A spray gun's air valve is a 3.5 mm brass tube that slides 4.2 mm, and this piece guides its front end and stops 3.5 bar air from escaping forward along it. It lies in a 7.3 mm bore against a floor with a 6.3 mm opening; 2.91 mm behind that floor a flat nose, 6.7 mm outside and 5 mm inside, clamps it, and the pressure is on the nose's side. The tube needs about 0.1 mm of play so that its valve cone can find its own seat. Thinners may reach the guide from the front; 20,000 a year are needed, replaceable in service.

Guiding with play and sealing without it are opposite demands, so the ring has two bores. The first 3 mm is 3.6 mm wide and guides the tube with 0.1 mm of play. Behind it a lip 1.5 mm long is bored 3.47 mm, 0.03 mm tight on the tube. The lip points into the pressure, and its 0.47 mm wall is thin enough for the air to press it on.

PTFE does both jobs: it slides dry on brass and resists thinners. It is turned from rod.

The flange is 7.2 mm across and 3 mm thick, so the nose squeezes it by 0.09 mm and seals its face. The lip is 4.4 mm outside and stands free in the nose's 5 mm hole. Air pushes the flange forward with about 11 N, over 9.5 mm² of floor: 1.1 MPa on top of the clamping.

The part in FreeCAD (millimetres):

```python
"""Front guide. Guide and seal in one, proof against thinners. The air presses its lip onto the valve."""

import FreeCAD as App
import Part
from FreeCAD import Vector

STEM_SLIP = 3.6
GUIDE_D, GUIDE_L, LIP_D, LIP_L, LIP_BORE = 7.2, 3, 4.4, 1.5, 3.47

guide = Part.makeCylinder(GUIDE_D / 2, GUIDE_L).cut(
    Part.makeCylinder(STEM_SLIP / 2, GUIDE_L)
)

lip_base = Vector(0, 0, GUIDE_L)
lip = Part.makeCylinder(LIP_D / 2, LIP_L, lip_base).cut(
    Part.makeCylinder(LIP_BORE / 2, LIP_L, lip_base)
)

result = guide.fuse(lip).removeSplitter()
Part.show(result)
```
